- Rear friction face for the hand-set swing of a prosthetic thumb, and the track for the ball that marks two thumb positions.
- It sits on a 6.94 mm shaft, between the wrist platform and the 13 mm bronze flange of the thumb bracket, pressed with 710 N.
- A 3.5 mm ball in the bracket runs on it at 10 mm radius, pushing with 19 to 28 N. It should click at 0° and 62° of an 80° swing. Seen from the bracket, the thumb swings clockwise.
- Two 3 mm stop pins stand in the platform at 10.4 mm radius: one 54.8° before the first click, one 134.8° after it.
- Under the clicks the platform's support ends about 7 mm from the shaft's axis.
- The plate must not turn with the thumb.
- Yearly need: 120.

The stop pins are already there, so they also hold this plate. It is a sector of 172° that fits between them with 0.05 mm of play at each edge, and needs no screw or key of its own. Turned over, it fits there too, but then it clicks at 18° and 80°. One click hole lies 46° from its edge of the sector, the other 64°: the plate must go in with the 46° edge at the pin that stops the thumb at 0°. Round the 7.1 mm bore a full 13 mm disc backs the whole bronze flange.

The sector's 13.5 mm radius carries the ball track and leaves 2.2 mm outside the click holes. These are 2.6 mm across, so the 3.5 mm ball sinks 0.58 mm, within the plate's 1 mm thickness.

Beyond the platform the track stands free, and the ball bends it with 28 N on about 3 mm. Hard 301 spring strip takes this without a set and gives a hard face to the bronze and the ball. All features are flat cut-outs, so laser cutting finishes the part apart from tumbling.

The part in CadQuery (millimetres):

```python
"""Detent plate. The rear friction face of the swing, and the track of its ball; it lies between the two stop pins, and cannot turn. Its top faces the thumb bracket."""

import math
import cadquery as cq

SWING_RANGE = (0, 80)
STOP_PIN = (3, 12)
SWING_DETENTS = (0, 62)
BRACKET_T = 14
SHAFT_D = 7
SWING_BUSH = (9, 6, 13, 1)
DETENT_R, DETENT_HOLE, DETENT_PLATE_R, DETENT_PLATE_T, SWING_STOP = 10, 2.6, 13.5, 1, 6


def polar(radius, angle, about=(0, 0)):
    return about[0] + radius * math.cos(math.radians(angle)), about[1] + radius * math.sin(math.radians(angle))


def heading(a, b):
    return math.degrees(math.atan2(b[1] - a[1], b[0] - a[0]))


pin = SWING_STOP, (BRACKET_T + STOP_PIN[0]) / 2
beyond = heading((0, 0), pin) - math.degrees(math.asin((STOP_PIN[0] / 2 + 0.05) / math.hypot(*pin)))
first, last = beyond - SWING_RANGE[0], -beyond - SWING_RANGE[1]

plate = (
    cq.Workplane("XY")
    .lineTo(*polar(DETENT_PLATE_R, first))
    .threePointArc(polar(DETENT_PLATE_R, (first + last) / 2), polar(DETENT_PLATE_R, last))
    .close()
    .extrude(DETENT_PLATE_T)
    .edges("|Z")
    .filter(lambda e: math.hypot(e.Center().x, e.Center().y) > DETENT_PLATE_R / 2)
    .fillet(1.5)
)
hub = cq.Workplane("XY").circle(SWING_BUSH[2] / 2).extrude(DETENT_PLATE_T)
holes = (
    cq.Workplane("XY")
    .circle(SHAFT_D / 2 + 0.05)
    .pushPoints([polar(DETENT_R, -angle) for angle in SWING_DETENTS])
    .circle(DETENT_HOLE / 2)
    .extrude(DETENT_PLATE_T)
)

result = plate.union(hub).cut(holes)
```
